- Purpose: keeps the inner rings of two roller bearings apart on a pivot pin, so that clamping the stack doesn't load the rollers.
- Pin: 40 mm, ground.
- The stack fills 240 mm between two side plates. From each plate inward come 5 mm of shims, then a bearing 28 mm wide, then this part.
- The inner rings' faces reach out to 52 mm diameter.
- The bearings' housing has a 70 mm bore around this part. The housing turns, this part doesn't.
- An M10 screw at each end of the pin clamps the stack, with up to 25 kN.
- Yearly need: 60.

The length follows from the stack: 240 − 2 × (5 + 28) = 174 mm. What is left to choose is the ring's section.

An outside diameter of 50 mm stays on the inner rings' faces and leaves 10 mm all round to the turning housing. The bore is 40.3 mm, so the sleeve slides over the ground pin and doesn't locate on it. That leaves 688 mm² of steel, and 25 kN of clamping gives 36 MPa.

Thick S355 tube is enough for that. It is bored and faced on the lathe, because the two end faces do the work: if they weren't parallel, they would tilt the inner rings. Chamfers of 0.5 mm keep burrs off the rings. A blackened finish adds no thickness worth counting at the faces.

The model, in CadQuery:

```python
"""Arm spacer."""

import cadquery as cq

CHEEK_Y = 120
PIVOT_BEARING_WIDTH = 28
PIN_D = 40
SHIM_PACK_OD = 50
SHIM_PACK_WIDTH = 5


def sleeve(od, bore, length, lead=0.5):
    return (
        cq.Workplane("XY")
        .circle(od / 2)
        .circle(bore / 2)
        .extrude(length)
        .faces("<Z or >Z")
        .edges()
        .chamfer(lead)
    )


def bearing_spacer(half):
    """Stands between a pivot's inner rings, so that the end screws don't load the rollers."""
    return sleeve(SHIM_PACK_OD, PIN_D + 0.3, 2 * (half - SHIM_PACK_WIDTH - PIVOT_BEARING_WIDTH))


result = bearing_spacer(CHEEK_Y)
```
